Four posts carry a pod opener's port door above its turning table. I need one design for all four.

The table plate is 8 mm thick, and the door's underside lies 49 mm above its top face. The posts stand in a rectangle of 116 x 74 mm. Between post and door goes a shim ring, 6 x 12 mm and nominally 0.5 thick, which the fitters change to level the door. The door also has to shift 1 mm any way on the posts before it is clamped, so that it can be centred in its port. An M5 x 16 countersunk screw holds each post from under the table plate, and an M5 x 25 cap screw on a washer holds the door from above. They reach 8 mm and 11.5 mm into the post.

Under the door, the latch motor's plate ends 8 mm from one post's axis. A full pod puts 53 N on the door, possibly all over one post. The table turns 90° per pod and is lifted by air, so weight counts. Air round it is ISO class 2. With 20 machines a year, that makes 80 posts.

This is a plain spacer whose ends matter more than its strength. Under a full pod one post sees 53 N / 113 mm² = 0.5 MPa at its threads, so steel would only add weight to the stage. Bright 6061 bar needs just facing and tapping, and is then anodised black.

The length is 49 - 0.5 = 48.5 mm, which leaves room for the nominal shim.

The diameter is 13 mm. The latch motor's plate is screwed to the door and shifts with it, so at the full 1 mm of shift its edge comes to 8 - 1 = 7 mm from the post's axis. A 14 mm post would touch it there; this one keeps 7 - 6.5 = 0.5 mm. After the 0.5 mm chamfer the end face is 12 mm across, just as wide as the shim, so the post shouldn't be any thinner.

Both ends have the same M5 thread, 13 mm deep, so a post can't be fitted upside down. The flat top has no spigot: the door can slide on it to be centred, and the screw then clamps it there.

The part in build123d (millimetres):

```python
"""Door post."""

from build123d import *

UP = (0, 0, 1)
DOWN = (0, 0, -1)


def seat(x, y, z, way=UP):
    """A place on a face, its z pointing out of the work."""
    return Location(Plane((x, y, z), z_dir=way))


PORT_PLANE = 162
LIFT_PLATE_Z = 12
LIFT_PLATE_T = 8
LIFT_PLATE_TOP = LIFT_PLATE_Z + LIFT_PLATE_T
ROTARY_TOP = 66
TABLE_Z = LIFT_PLATE_TOP + ROTARY_TOP
TABLE_T = 8
DOOR_T = 19
DOOR_Z = PORT_PLANE - DOOR_T
DOOR_POST_D = 13  # clears the latch motor's plate by 0.5 when the door is shifted fully
DOOR_SHIM_T = 0.5
PITCH = {3: 0.5, 4: 0.7, 5: 0.8, 6: 1, 8: 1.25}


def barrel(d, z0, z1, mode=Mode.ADD):
    """A diameter, between two heights."""
    with Locations((0, 0, (z0 + z1) / 2)):
        Cylinder(d / 2, abs(z1 - z0), mode=mode)


def blind_hole(d, depth, drill, floor):
    """A hole of that depth, its drill run on to the floor, and the drill's point."""
    core = drill / 2
    with BuildPart() as hole:
        with BuildSketch(Plane.XZ):
            Polygon((0, 0), (0, -floor - 0.6 * core), (core, -floor), (core, -depth), (d / 2, -depth), (d / 2, 0), align=None)
        revolve(axis=Axis.Z)
    return hole.part


def blind_thread(d, depth):
    return blind_hole(d, depth, round(d - PITCH[d] + 0.01, 1), depth + 2 * PITCH[d])


def rims(part):
    """The outer edges of a turned piece's two ends."""
    return [edge for k in (0, -1) for edge in part.faces().filter_by(Axis.Z).sort_by(Axis.Z)[k].outer_wire().edges()]


d = DOOR_POST_D
length = DOOR_Z - DOOR_SHIM_T - TABLE_Z - TABLE_T

with BuildPart() as post:  # tapped M5 at both ends
    barrel(d, 0, length)
    chamfer(rims(post), 0.5)
    with Locations(seat(0, 0, length), seat(0, 0, 0, DOWN)):
        add(blind_thread(5, 13), mode=Mode.SUBTRACT)

result = post.part
```
